Dust and drips can fall through the open ends of our robot's hood onto its control board. Design a cover for the board. It must let warm air out, and it goes on after all leads are plugged in.

Datum: the board's centre, heights from its underside, which is 6 mm above the tray.
- Board 80 (x) by 110 (y) by 1.6. Plugs stand up to 9 high, and their leads bend over and leave at about 23.
- Leads leave at both x ends at y = −14, and at the +x end also between y = 11 and 32.
- On the +y side they leave at x = −20 and 18, on the −y side at x = −20 and −33. The thickest lead is 2.6 mm. Outside, the leads at both x ends and those at x = 18 come down to their slots from above.
- Two posts with M3 threads stand at x = 4, y = ±62, level with the board's underside.

It carries no load beyond its own weight on shaking stairs. Ten robots a year, one cover each.

The leads are already in place when the cover goes on, so every opening has to be a slot from the skirt's foot upward. The cover then drops straight over them. The slots end 25.6 mm up, just above the leads' height, and are 10 mm wide except the 21 mm one at the +x end. The two on the −y side leave a 3 mm strip of wall between them.

The closed top is 33 mm above the board's underside, so the leads can bend over below it. Inside, the skirt clears the board by 1 mm all round. Its foot is level with the board's underside, and air enters through the 6 mm gap to the tray and leaves by the slots.

The skirt alone does not stop water that runs down a lead and through its slot to the plug. Every lead that comes from above is therefore laid with a dip close outside the skirt, 10 mm lower than where it passes the slot, so that the water drips off there. These leads are cut 20 mm longer, for the way down and up again.

With no load to carry, 1 mm walls are enough. It is printed in PA12 from powder, top down. Two ears, 2 mm thick, take the M3 screws.

The part in build123d (millimetres):

```python
"""Board cover. Sheds what falls through the hood's open ends; air goes in under its skirt and out by the leads' slots.

The origin is the robot's: the board's centre lies at x = -26, y = 0, and its underside at z = -61."""

from math import copysign
from build123d import *

BOTH = (1, -1)
CLEAR = {3: 3.4, 4: 4.5, 5: 5.5}
TRAY_X = 78
TRAY_Y = 60
BOARD = (80, 110, 1.6)
BOARD_X = -26
BOARD_Z = -61
POST_D = 8
LID_WALL, LID_GAP, LID_Z, LID_EAR, LID_EAR_T = 1, 1, -28, (-22, 62), 2
LEAD_Z = -38  # the leads run at this height under the board's cover, and out through slots in its skirt; those from above dip 10 lower just outside, where water drips off
END_SLOT_Y, SWITCH_SLOT_Y, LEAD_SLOT_W = -14, (11, 32), 10
SOCKETS = {  # on the board, from its middle
    "front motor": (-33, -12), "rear motor": (33, -12), "near motor": (-20, -48), "far motor": (-20, 48),
    "front servo": (33, -39), "rear servo": (33, -26), "battery": (18, 48), "switch": (30, 27), "receiver": (-33, -27), "charger": (34, -1)}
POWER_WIRE = 2.6


def block(xs, ys, zs, mode=Mode.ADD):
    with Locations(tuple(sum(v) / 2 for v in (xs, ys, zs))):
        Box(*(abs(v[1] - v[0]) for v in (xs, ys, zs)), mode=mode)


LID_POSTS = [(LID_EAR[0], s * LID_EAR[1]) for s in BOTH]

half_x, half_y = (v / 2 + LID_GAP for v in BOARD[:2])
slot_z, about = (BOARD_Z, LEAD_Z + POWER_WIRE), lambda middle: (middle - LEAD_SLOT_W / 2, middle + LEAD_SLOT_W / 2)
with BuildPart() as cover:
    with BuildSketch(Plane.XY.offset(BOARD_Z)):
        with Locations((BOARD_X, 0)):
            RectangleRounded(2 * (half_x + LID_WALL), 2 * (half_y + LID_WALL), 2 * LID_WALL)
    extrude(amount=LID_Z + LID_WALL - BOARD_Z)
    with BuildSketch(Plane.XY.offset(BOARD_Z)):
        with Locations((LID_EAR[0], 0)):
            SlotCenterToCenter(2 * LID_EAR[1], POST_D + 2, rotation=90)
        with Locations(*LID_POSTS):
            Circle(CLEAR[3] / 2, mode=Mode.SUBTRACT)
    extrude(amount=LID_EAR_T)
    with BuildSketch(Plane.XY.offset(BOARD_Z)):
        with Locations((BOARD_X, 0)):
            RectangleRounded(2 * half_x, 2 * half_y, LID_WALL)
    extrude(amount=LID_Z - BOARD_Z, mode=Mode.SUBTRACT)
    block((-TRAY_X, TRAY_X), about(END_SLOT_Y), slot_z, Mode.SUBTRACT)
    block((BOARD_X, TRAY_X), SWITCH_SLOT_Y, slot_z, Mode.SUBTRACT)
    for name in ("near motor", "far motor", "battery", "receiver"):
        x, y = SOCKETS[name]
        block(about(BOARD_X + x), (0, copysign(TRAY_Y, y)), slot_z, Mode.SUBTRACT)

result = cover.part
```
